Hold the outer race of a crossed roller bearing, 120 mm outside, up against its shoulder in an aluminium rotor.

Take the race's lower face as z = 0. The rotor's seat is 119.97 across and ends at a face at z = −1.5, with twelve M4 threads on radius 64, from 0°. Your piece presses the race 0.03 home, then lands on a shim picked for each motor, nominally 0.5 thick, on that face. An encoder carrier hangs below, against a face at z = −7, by six M3 screws on radius 64, from 15°. Its spigot, 110.4 across, needs 0.3 mm of float all round. A fixed sheet of radius 54.5 lies inside, and a rotor part with inner radius 69 must slip over your piece from below. The worst load is a static pull of 10 kN that tries to draw the race out. Yearly need: 500.

The pull bends this ring between the race and the screws, and six small threads must hold in about 5 mm. Steel suits both, so I turn it from C45 tube and black it against rust.

A nose rises into the bearing seat with 0.02 of play on the radius and touches the race. The flange beside it is 4.97 thick and stops 2.03 below the race, which leaves 0.53 to the rotor's face: the shim plus the 0.03 of squeeze.

The load acts at radius 57.6, the screws at 64. Along the screw circle 330 mm of metal is left between the holes, so the bending stress is 10,000 × 6.4 / (330 × 4.97² / 6) = 47 MPa, before the screws' own preload.

The bore is 111, which gives the carrier's spigot its float and clears the fixed sheet by 1 mm. The outside is 136. The M3 threads go right through, halfway between M4 holes.

CAD program (CadQuery, mm):

```python
"""Outer clamp ring. Heights count from the motor's underside: the race's lower face, the brief's z = 0, lies at z = 25 here."""

import cadquery as cq

FIT = 0.02  # a spigot's radius is so much under its bore's
EDGE = 0.3  # broken edges and hole mouths
CLEARANCE = {2: 2.4, 2.5: 2.9, 3: 3.4, 4: 4.5, 5: 5.5, 6: 6.6, 8: 9}
BEARING_OUT = 60
WARM_FIT = 0.015
OUTER_SEAT_R = BEARING_OUT - WARM_FIT
OUTER_SHOULDER_R = 55.5
BEARING_BOTTOM = 25
SHIM_T, CLAMP_SQUEEZE = 0.5, 0.03
CLAMP_GAP = SHIM_T + CLAMP_SQUEEZE
OUTER_CLAMP_R, OUTER_CLAMP_BOTTOM = 68, 18
# holes on a circle: its radius, their count, the angle of the first
OUTER_SCREWS = (64, 12, 0)
BOSS_BOTTOM = 23.5
CARRIER_SCREWS = (OUTER_SCREWS[0], 6, 15)
OUTER_CLAMP_TOP = BOSS_BOTTOM - CLAMP_GAP

base = cq.Workplane("XY", origin=(0, 0, OUTER_CLAMP_BOTTOM))


def drilled(pattern, d):
    """The through holes of a pattern, as solids to cut from the flange."""
    r, count, start = pattern
    return (
        base.polarArray(r, start, 360, count)
        .circle(d / 2)
        .extrude(OUTER_CLAMP_TOP - OUTER_CLAMP_BOTTOM)
    )


flange = (
    base.circle(OUTER_CLAMP_R)
    .extrude(OUTER_CLAMP_TOP - OUTER_CLAMP_BOTTOM)
    .edges("%CIRCLE")
    .chamfer(EDGE)
)
spigot = (
    base.circle(OUTER_SEAT_R - FIT)
    .extrude(BEARING_BOTTOM - OUTER_CLAMP_BOTTOM)
    .faces(">Z")
    .edges()
    .chamfer(EDGE)
)
bore = base.circle(OUTER_SHOULDER_R).extrude(BEARING_BOTTOM - OUTER_CLAMP_BOTTOM)

clamp = (
    flange.union(spigot)
    .cut(bore)
    .edges(cq.selectors.RadiusNthSelector(0))
    .chamfer(EDGE)
)

# screws and carrier screws, with their mouths on the underside
clamp = (
    clamp.cut(drilled(OUTER_SCREWS, CLEARANCE[4]))
    .cut(drilled(CARRIER_SCREWS, 3))
    .faces("<Z")
    .edges()
    .filter(lambda e: e.radius() < CLEARANCE[4])
    .chamfer(EDGE)
)

result = clamp
```
